Three equal rails tie the legs of a table-high laboratory rig together, two at the sides and one at the rear.

- The legs are 45 mm square and stand 1,160 mm apart between centres, so the rail fills 1,115 mm from face to face.
- In line with the rail's axis, each leg has a 13.5 mm hole. An M12 screw comes through it and reaches 23 mm past the leg's face.
- The legs carry the weight. The rail keeps them square when somebody pushes the rig, with about 300 N along the rail.
- Users must be able to fix cable ducts anywhere along it without drilling.
- Two fitters assemble it with hand tools.
- 30 are needed a year.

The load is only 300 N, so the joint and the users' fittings decide the section. System profile, 45 mm square with a 10 mm slot in each face, takes slot nuts anywhere along its length and sits flush with the legs. It is stock 6063, sawn to 1,115 mm.

The profile's 10.2 mm core hole is already the tap drill for M12. Each end therefore needs only a tap, with no brackets or drilled faces. The thread is 34 mm deep for a screw that enters 23 mm, so the screw tightens before it runs out of thread. The square-sawn end pulls up against the leg's face, and that contact keeps the frame square.

Both ends are alike, so the rail fits either way round and in all three places. It is anodised after tapping.

CAD program (build123d, mm):

```python
"""Rail."""

from build123d import *

CORE = {2.5: 2.05, 4: 3.3, 5: 4.2, 6: 5, 8: 6.8, 12: 10.2, 14: 12, 16: 14}  # tap drills
LOW = (Align.CENTER, Align.CENTER, Align.MIN)
HIGH = (Align.CENTER, Align.CENTER, Align.MAX)
LEG = 45
LEG_AT = 580
RAIL_L = 2 * LEG_AT - LEG
PROFILE_R = 3
PROFILE_LIP = 6
PROFILE_THREAD = 34
PROFILE_SLOT = [(5, -1), (5, PROFILE_LIP), (10.25, PROFILE_LIP), (10.25, 8), (5.5, 12.5)]  # half a slot 10: across, deep


def profile_section():
    """Aluminium system profile 45 x 45 with 10 mm slots."""
    with BuildSketch() as slot:
        Polygon(*[(-deep, across) for across, deep in PROFILE_SLOT], *[(-deep, -across) for across, deep in reversed(PROFILE_SLOT)], align=None)
    with BuildSketch() as section:
        RectangleRounded(LEG, LEG, PROFILE_R)
        with PolarLocations(LEG / 2, 4):
            add(slot.sketch, mode=Mode.SUBTRACT)
        Circle(CORE[12] / 2, mode=Mode.SUBTRACT)
        with GridLocations(LEG - 11, LEG - 11, 2, 2):  # corner voids
            RectangleRounded(5, 5, 1, mode=Mode.SUBTRACT)
    return section.sketch


length = RAIL_L

with BuildPart() as bar:
    extrude(profile_section(), amount=length, dir=(0, 0, 1))
    for z, align in ((0, LOW), (length, HIGH)):
        with Locations((0, 0, z)):
            Cylinder(6, PROFILE_THREAD, align=align, mode=Mode.SUBTRACT)

result = bar.part
```
